The top deck in a quadcopter's housing carries its light electronics, well under 0.3 kg. From the deck's centre: it rests on M3 posts on a 116 mm square; a flight controller floats on four rubber balls whose 6 mm necks are drawn through at (±20, ±35); a computer stands on M2.5 posts at (34.5, ±29) and (57.5, ±29); a radio has M3 threads at (-45, 23) and (-45, 43), and a satellite receiver stands on M3 posts at (±19, 54). An air funnel, 66 mm wide and centred on x = 0, rises through the deck's level from y = -60.5 outward. Bare circuit boards and loose plugs lie close above it. Ten decks are needed a year.

With bare boards and plugs close by, an insulating deck is safer than metal: a dropped plug or a long solder tail can't short on it. Phenolic laminate does this cheaply. At 2 mm thick it weighs about 46 g before cutting, against 67 g for 1.5 mm aluminium, and the load is small.

It is drilled and routed from flat sheet taped to a spoil board, so it needs no tool of its own. The outline is a 128 mm square with 6 mm corners, which leaves 6 mm beyond the posts' axes.

A notch 68 mm wide and 9 mm deep lets the air funnel through, with 1 mm at each side and 5.5 mm behind. Its corners are rounded to 3 mm, which a router bit can cut.

Holes are 3.4 mm for M3 and 2.9 mm for M2.5. Those for the rubber balls are 6 mm, the size of their necks.

The model, in FreeCAD:

```python
"""Avionics deck."""

import FreeCAD as App
import Part
from FreeCAD import Vector

CLEAR_M2_5 = 2.9
CLEAR_M3 = 3.4
CENTRE_PLATE = 128
PLATE_CORNER = 6
DECK_POSTS = 116
AVIONICS_T = 2
FUNNEL_NOTCH = (68, 9)
DAMPER_NECK = 6
DAMPER_PITCH = (40, 70)
COMPUTER_HOLES = (23, 58)
COMPUTER_X = 46
RADIO_AT = (-45, 33)
RADIO_SCREW_PITCH = 20
GNSS_Y = 54
GNSS_EARS = 38


def grid(x, y):
    return [(i * x / 2, j * y / 2) for i in (1, -1) for j in (1, -1)]


COMPUTER_SCREWS = [(COMPUTER_X + x, y) for x, y in grid(*COMPUTER_HOLES)]
RADIO_SCREWS = [(RADIO_AT[0], RADIO_AT[1] + j * RADIO_SCREW_PITCH / 2) for j in (1, -1)]
GNSS_SCREWS = [(i * GNSS_EARS / 2, GNSS_Y) for i in (1, -1)]
AVIONICS_HOLES = ((CLEAR_M3, grid(DECK_POSTS, DECK_POSTS) + RADIO_SCREWS + GNSS_SCREWS), (CLEAR_M2_5, COMPUTER_SCREWS), (DAMPER_NECK, grid(*DAMPER_PITCH)))

deck = Part.makeBox(CENTRE_PLATE, CENTRE_PLATE, AVIONICS_T, Vector(-CENTRE_PLATE / 2, -CENTRE_PLATE / 2, 0))
notch = Part.makeBox(*FUNNEL_NOTCH, AVIONICS_T, Vector(-FUNNEL_NOTCH[0] / 2, -CENTRE_PLATE / 2, 0))
deck = deck.cut(notch)

upright = [e for e in deck.Edges if abs(e.CenterOfMass.z - AVIONICS_T / 2) < 1e-6]
deck = deck.makeFillet(PLATE_CORNER / 2, [e for e in upright if abs(e.CenterOfMass.x) < DECK_POSTS / 2])
upright = [e for e in deck.Edges if abs(e.CenterOfMass.z - AVIONICS_T / 2) < 1e-6]
deck = deck.makeFillet(PLATE_CORNER, [e for e in upright if abs(e.CenterOfMass.x) > DECK_POSTS / 2])

holes = [Part.makeCylinder(d / 2, AVIONICS_T, Vector(x, y, 0)) for d, places in AVIONICS_HOLES for x, y in places]
deck = deck.cut(holes)

result = deck
Part.show(result)
```
